A hose chain runs along the left of the telescopic boom, and a sheet skid on the first stage slides under it. This part carries the skid.

Widths are to the left of the boom's centre plane; heights are above the boom pivot's line, with the boom level.
- It stands on the front edge of a lug, 10 mm thick, from 40 to 50 mm left. That edge is upright and flat from 128 to 216 mm high.
- The lug lies against the first stage's tube. The tube's wall, from 34 to 40 mm left, ends level with the lug's front edge and is straight from 135 to 215 mm high. The next stage slides inside it.
- The skid's underside is at 194 mm and spans 76 to 129 mm left. Two M6 screws come down through it at 90 and 115 mm.
- Ahead of the lug's edge, up to 200 mm high, there are 34 mm of room before the next stage's plates.
- A wear pad's cover, 8 mm thick, is screwed flat to the lug's left face. It starts 1 mm behind the front edge and reaches from 151 to 199 mm high.

Chain, hoses and jolts come to 200 N at the outer screw. Outdoor use; 60 a year.

The skid is screwed from above and the lug stands to one side, so the bracket is a small cantilever, set across the boom and welded to the lug's front edge.

One flat S355 plate does it, laser-cut and tapped in its top edge. It is 12 mm thick because the threads set that: an M6 in the edge keeps 3 mm of steel on each side. It also takes only 12 of the 34 mm ahead of the lug.

The top is level at 194 mm, from 40 to 129 mm left. The depth tapers from 50 mm at the root to 18 mm at the tip. At the outer screw 23 mm remain, enough for a thread 14 mm deep and its drill point. Strength is no issue: 200 N × 65 mm = 13 N·m gives about 3 MPa beside the lug. The deep root is there for weld length. One bead runs across the lug's edge above the bracket, down the bracket's inner end on the tube's wall, and back across the lug's edge below. No bead may lie on the lug's left face, or the pad's cover won't seat. The runs across the lug are 10 mm each, and a fillet weld under 30 mm is not counted on to carry load, so the 50 mm down the end is reckoned alone: 200 N × 75 mm = 15 N·m on a throat of 3 mm gives about 12 MPa, and the load itself adds about 1 MPa of shear. The bead's legs are a little over 4 mm, so it stays on the 6 mm wall, clear of the next stage.

The part in CadQuery (millimetres):

```python
"""Skid bracket, drawn flat.

x runs to the right from the boom's centre plane, so that left is negative; y is the height above the pivot's line.
z runs rearward, from the bracket's front face to the lug's edge.
"""

import cadquery as cq

LUG_T = 12
CHAIN_Y = -96
CHAIN_W = 66
CHAIN_H = 45
CHAIN_LOW = 222
CHAIN_BED = CHAIN_LOW - CHAIN_H / 2
CHAIN_EDGE = CHAIN_Y - CHAIN_W / 2
SKID_SCREWS = (-90, -115)
SKID_T = 5
NOSE_Y = 40
PITCH = {4: 0.7, 5: 0.8, 6: 1, 8: 1.25, 10: 1.5, 12: 1.75, 16: 2, 20: 2.5}


def tap(part, d, places, depth):
    """A blind thread, drilled three pitches deeper."""
    core = round(d - PITCH[d] + 0.01, 1)
    return (
        part.pushPoints(places)
        .circle(d / 2)
        .cutBlind(depth)
        .pushPoints(places)
        .circle(core / 2)
        .cutBlind(depth + 3 * PITCH[d])
    )


top = CHAIN_BED - 0.5 - SKID_T
bracket = (
    cq.Workplane("XY")
    .polyline([(CHAIN_EDGE, top - 18), (-NOSE_Y, top - 50), (-NOSE_Y, top), (CHAIN_EDGE, top)])
    .close()
    .extrude(LUG_T)
    .copyWorkplane(cq.Workplane("XZ", origin=(0, top, LUG_T / 2)))
)
bracket = tap(bracket, 6, [(y, 0) for y in SKID_SCREWS], 14)

result = bracket
```
